We need the screwed-in end of a small ball valve, 100,000 a year. It closes the ball chamber, carries one seat and forms one tube port. Measure along the pipe from the ball's centre.

The body has an M16 x 1 thread from 4.5 to 9.85 mm, then a 16.4 mm bore for a 13.5 x 1.5 O-ring, opening over its last 1 mm to 17.2 mm at its end face at 13 mm. Tighten against that face with about 10 Nm. The seat is 12.06 mm across and its back must stand at 7 mm, closely held, because this sets its squeeze. Its front edge is at 4.3 mm. Keep the passage at 8 mm.

The port takes 10 ±0.1 mm tube, a 9.5 x 2 O-ring and a gripping cartridge 15.74 mm across. The cartridge is 8.1 mm long up to a 45° shoulder that narrows to 14.3 mm, and is pushed outward by 420 N. Stay within 30 mm of the ball. Media are air, water and oil at 20 bar, 30 on test.

Everything here is round except what a spanner needs, so the part is turned from 18 mm hexagon bar. Brass CW617N cuts well and still bears having its rim rolled.

The seat pocket's floor at 7 mm and the shoulder at 13 mm are cut in one chucking, so the 6 mm between them doesn't depend on re-clamping. The pocket is 12 mm, which holds the seat 0.06 mm tight and leaves about 1.4 mm of wall under the thread.

Behind the thread, a neck 14 mm across and 2.15 mm wide serves as both thread relief and O-ring groove. In the 16.4 mm bore it squeezes the ring by a fifth.

The port steps down from 15.8 mm for the cartridge to 13.2 mm for the O-ring and 10.2 mm to guide the tube, which stops 14.7 mm deep. Its rim is rolled in to 14.6 mm over the cartridge's shoulder.

The part in OpenSCAD (millimetres):

```openscad
// End piece.

$fn = 96;
eps = 0.01;

FINE_BREAK = 0.2;
BORE = 8;
SEAT_BACK = 7;
POCKET_D = 12;  // the seats' pockets
POCKET_Y = 4.4;
BARREL_D = 17.9;
JOINT_Y = 13;
THREAD_D = 16;
THREAD_LEAD = [0.7, 1.3];
GLAND_LEAD = [0.4, 1];
NECK_D = 14;
NECK_L = 2.15;
LAND_D = 16.3;
END_Y = 27.5;
NUT_AF = 18;
NUT_D = 19.5;
NUT_Y = 17.6;
NUT_CHAMFER = 0.5;
GUIDE_D = 10.2;
STOP_DEPTH = 14.7;
PORT_D = 15.8;
PORT_DEPTH = 9;
SEAL_D = 13.2;
SEAL_DEPTH = 11.6;
LIP_D = 14.6;  // the barrel's rim is rolled in over the cartridge's shoulder
LIP_CHAMFER = [0.8, 1.2];
LIP_R = 1;
SLEEVE_D = 14.3;
SHOULDER_DEPTH = 0.2;
NECK_Y = JOINT_Y - GLAND_LEAD[1] - NECK_L;  // the joint O-ring lies wholly behind the gland's lead-in

// The point at diameter d of the cartridge's 45 degree shoulder, as [radius, depth].
function shoulder(d) = [d / 2, SHOULDER_DEPTH + (d - SLEEVE_D) / 2];

// A step of the bore down to a floor, with a lead-in at its top.
function bore_step(d, depth, floor_depth) = [
    [d / 2 + FINE_BREAK, depth],
    [d / 2, depth + 2 * FINE_BREAK],
    [d / 2, floor_depth]
];

// The stepped bore of a port, from the lip at its mouth to the tube stop, with lead-ins for O-ring and tube.
function port_outline(mouth) = [
    for (p = concat(
        [[LIP_D / 2, 0], shoulder(LIP_D), shoulder(PORT_D), [PORT_D / 2, PORT_DEPTH]],
        bore_step(SEAL_D, PORT_DEPTH, SEAL_DEPTH),
        bore_step(GUIDE_D, SEAL_DEPTH, STOP_DEPTH),
        [[BORE / 2, STOP_DEPTH]]
    )) [p[0], mouth - p[1]]
];

// The chamfer outside a port's mouth, rounded into the rim.
function barrel_end(mouth, size = LIP_CHAMFER, r = LIP_R, steps = 12) =
    let (
        turn = atan2(size[1], size[0]),
        x = BARREL_D / 2 - size[0] - r * tan(turn / 2)
    )
    concat(
        [[BARREL_D / 2, mouth - size[1]]],
        [for (i = [0:steps])
            let (a = 90 - turn + turn * i / steps)
            [x + r * cos(a), mouth - r + r * sin(a)]]
    );

POCKET = [
    [BORE / 2, SEAT_BACK],
    [POCKET_D / 2, SEAT_BACK],
    [POCKET_D / 2, POCKET_Y + 2 * FINE_BREAK],
    [POCKET_D / 2 + FINE_BREAK, POCKET_Y]
];
END_BARREL = [
    [NUT_D / 2, NUT_Y - NUT_CHAMFER],
    [BARREL_D / 2, NUT_Y]
];
END_SPIGOT = [
    [THREAD_D / 2 - THREAD_LEAD[0], POCKET_Y],
    [THREAD_D / 2, POCKET_Y + THREAD_LEAD[1]],
    [THREAD_D / 2, NECK_Y],
    [LAND_D / 2, NECK_Y + NECK_L / 2],
    [LAND_D / 2, JOINT_Y],
    [NUT_D / 2 - FINE_BREAK, JOINT_Y],
    [NUT_D / 2, JOINT_Y + FINE_BREAK]
];

// An O-ring groove about Z, down to diameter d.
module groove(d, z, width) {
    rotate_extrude()
        translate([d / 2, z])
            square([d / 2, width]);
}

intersection() {
    difference() {
        rotate_extrude()
            polygon(concat(END_SPIGOT, END_BARREL, barrel_end(END_Y), port_outline(END_Y), POCKET));
        groove(NECK_D, NECK_Y, NECK_L);
    }
    cylinder(r = NUT_AF / 2 / cos(30), h = END_Y + eps, $fn = 6);
}
```
